Plastic food bins hang on holders just above a steel tray and are tipped up and away to empty them. Each needs something low at its foot that steadies it against knocks and shows the hand where it goes.

What to allow for:
- The bin's underside is 3 mm above the tray; its walls lean out 3.4° and its lower edge is rounded by 5 mm.
- The narrowest bin side is 109 mm long at the foot, with 16 mm corners.
- The bin must lift straight off, and swing away upward, without catching.
- A careless hand pushes the bin against the stop with about 100 N.
- The tray is 2 mm stainless sheet, and can be welded.
- Food splashes, daily wiping.
- Six per machine: 2,400 a year.

A small angle does the job: a 14 mm foot that is welded to the tray and points under the bin, and an upright 17 mm high. It is 1.5 mm 304, laser-cut and bent once, which suits a part this simple even at 2,400 a year.

The foot takes half of the 3 mm under the bin and leaves 1.5 mm free. It is welded all round, with a bead no higher than the sheet, so that no food creeps under it. Turning it under the bin keeps the tray outside clear for wiping. The upright leans 1.5 mm away from the bin over its height, about 5°, more than the bin wall's 3.4°. The gap therefore widens toward the top, and the bin finds its way in and lifts out freely.

At 76 mm long it stays on the straight part of the shortest side, 109 − 2 × 16 = 77 mm. A push of 100 N at the top edge bends the sheet with 1,700 N·mm on 28.5 mm³, so 60 MPa.

Straight from the laser, an upright with sharp edges and two square upper corners could cut the hand that wipes the tray. The corners are therefore rounded by 3 mm in the laser's outline. After bending, and before it is welded on, the part is tumbled until all edges are broken by at least 0.2 mm.

The part in CadQuery (millimetres):

```python
"""Bin stop."""

import math
import cadquery as cq

SKIN = 1.5

lean = math.atan2(1.5, 17)
inner = (SKIN * math.cos(lean) / (1 + math.sin(lean)), SKIN)

# its foot points to +x, under the bin; tumbling breaks all edges by at least 0.2, not drawn
result = (
    cq.Workplane("XZ")
    .polyline([
        (-1.5, 17),
        (0, 0),
        (14, 0),
        (14, SKIN),
        inner,
        (-1.5 + SKIN * math.cos(lean), 17 + SKIN * math.sin(lean)),
    ])
    .close()
    .extrude(38, both=True)
    .edges("|Y").edges(cq.selectors.NearestToPointSelector((0, 0, 0)))
    .fillet(2 * SKIN)
    .edges("|Y").edges(cq.selectors.NearestToPointSelector((inner[0], 0, inner[1])))
    .fillet(SKIN)
    .faces(">Z").edges("not |Y")
    .fillet(3)  # the upper corners, which a wiping hand meets
)
```
